Inside a sculpture's neck, formed ABS side shells meet a flat MDF back panel. A small corner piece joins them, three on each side.
- Angle between panel and shell, inside the corner: 110°.
- Shell: 5 mm ABS. No fastener may show on its outside.
- Panel: 18 mm MDF. A 5 x 35 mm screw comes through it from outside, 38 mm from the corner, in a 9 mm hole that lets the two materials move.
- The panel must come off again; the shell and this piece stay together.
- Load: 100 N pulling shell from panel, its share of somebody leaning on the neck.
- Six a year.

With no screw allowed through the shell, the piece has to be stuck to it. ABS on ABS takes solvent cement and grows with temperature at the same rate as the shell.

It is an angle of 110° with 16 mm thick legs, routed as a profile from plate, so both bearing faces come from one cut. The leg on the shell is 36 mm by 50 mm: 1800 mm² of cement for 100 N, under 0.06 MPa on average. But the middle of that leg lies 44 mm to the side of the screw's axis, so the pull also has a moment of 4400 Nmm. If the cement had to take all of it, its edge would see 4400 / (50 x 36² / 6) = 0.41 MPa in peel. Cemented ABS bears several MPa, so the joint holds. The other leg runs 16 mm past the screw's axis. Its 4 mm pilot goes right through, because the screw has 17 mm left after the panel and uses the full thickness. A 7 mm radius eases the inner corner.

CAD program (CadQuery, mm):

```python
"""Upper back cleat."""

import math
import cadquery as cq

CLEAT_LENGTH = 50
CLEAT_T = 16
CLEAT_LEG = 36
CLEAT_R = 7
SLIP_HOLE = 9
CLEAT_PILOT = 4
CLEATS = {  # angle between panel and shell, the screw from their corner, its hole, heights
    "throat": (120, 52, SLIP_HOLE, (210, 420, 840)), "baffle": (117.5, 38, CLEAT_PILOT, (1030, 1450)), "upper back": (110, 38, CLEAT_PILOT, (790, 1090, 1420)),
    "lower back": (135, 38, CLEAT_PILOT, (130, 320)), "shoulder": (86, 38, CLEAT_PILOT, (120, 210))}


def sin(a):
    return math.sin(math.radians(a))


def cos(a):
    return math.cos(math.radians(a))


def tan(a):
    return math.tan(math.radians(a))


kind = "upper back"

angle, screw, hole, _ = CLEATS[kind]
end, tip = screw + CLEAT_T, (CLEAT_LEG * cos(angle), CLEAT_LEG * sin(angle))
inner = (CLEAT_T / tan(angle / 2), CLEAT_T)
corners = [(0, 0), (end, 0), (end, CLEAT_T), inner, (tip[0] + CLEAT_T * sin(angle), tip[1] - CLEAT_T * cos(angle)), tip]

result = (
    cq.Workplane("YZ")
    .polyline(corners)
    .close()
    .extrude(CLEAT_LENGTH / 2, both=True)
    .edges(cq.selectors.NearestToPointSelector((0, *inner)))
    .fillet(CLEAT_R)
    .cut(cq.Workplane("XY").center(0, screw).circle(hole / 2).extrude(CLEAT_T))
)
```
